Two openings in a compressor's oil tank, the filler and the one on top of the dome, need the same closure. Someone will one day open it with pressure still inside, and it must warn them before it lets go.

- Opening: M42 x 1.5, at least 25 mm of thread, with a flat face round it.
- Seal: flat copper ring, 42.3 x 49 x 2 mm, to be kept central.
- Pressure up to 15 bar, oil and air at 110 °C.
- Opened at every oil change with a 22 mm hexagon key.
- Must resist rust in a damp plant room.
- 6,000 a year, two for each machine.

At 15 bar the ring's full 49 mm circle carries 1.5 x 1,886 = 2.8 kN, little for an M42 thread. The danger is in the unscrewing. A groove 4 mm wide and 1.8 deep runs the length of the thread, deeper than the thread itself, into a 38 mm neck under the ring. As soon as the ring lifts, air hisses out, while all 17 mm of thread still hold.

The collar is 49 mm across, like the ring, and 5 high. A 41.5 mm pilot under it keeps the ring within 0.4 mm of centre. The opening's thread is only 40.4 mm wide inside, so a pilot as long as the ring is thick, 2 mm, would land on the thread's mouth before the copper is squeezed, and the plug could leak. The pilot is therefore 1.2 mm long, which leaves 0.8 mm for the squeeze, and the neck runs up to it. The 22 mm socket is 10.5 deep, through the collar and into the neck, so the key gets a full grip and the head stays low.

The plug is turned from free-cutting steel, which suits a part made mostly of lathe cuts. The socket is broached and the groove milled. Zinc plating keeps off rust.

CAD program (CadQuery, mm):

```python
"""Filler plug."""

import cadquery as cq

M42F = (42, 1.5)
EDGE = 0.5
LEAD_IN = 1
PLUG_M42, RING_M42 = (M42F, 24, 49, 5, 22, 10.5), (42.3, 49, 2)
FILLER_NECK, FILLER_PILOT_D = (38, 7), 41.5  # the filler plug's neck: diameter, end; the pilot centres its ring
FILLER_PILOT_L = RING_M42[2] - 0.8  # shorter than the ring is thick, so that the copper is squeezed before the pilot meets the thread's mouth
FILLER_VENT = (4, 1.8)  # a groove through its thread hisses once the ring lifts, while all threads hold: width, depth


def level(z):
    return cq.Workplane("XY", origin=(0, 0, z))


def barrel(d, low, high):
    """A round step about z."""
    return level(low).circle(d / 2).extrude(high - low)


((d, _), length, collar, high, socket, deep), (neck, neck_end), (vent, vent_deep) = PLUG_M42, FILLER_NECK, FILLER_VENT
hexagon = level(high).polygon(6, socket, circumscribed=True).extrude(-deep).rotate((0, 0, 0), (0, 0, 1), 30)
plug = (
    barrel(collar, 0, high)
    .union(barrel(FILLER_PILOT_D, -FILLER_PILOT_L, 0))
    .union(barrel(neck, -neck_end, -FILLER_PILOT_L))
    .union(barrel(d, -length, -neck_end))
    .faces(">Z").edges().chamfer(EDGE)
    .faces("<Z").edges().chamfer(LEAD_IN)
    .cut(hexagon)
    .cut(barrel(vent, -length, -neck_end).translate((0, (d + vent) / 2 - vent_deep, 0)))
)

result = plug
```
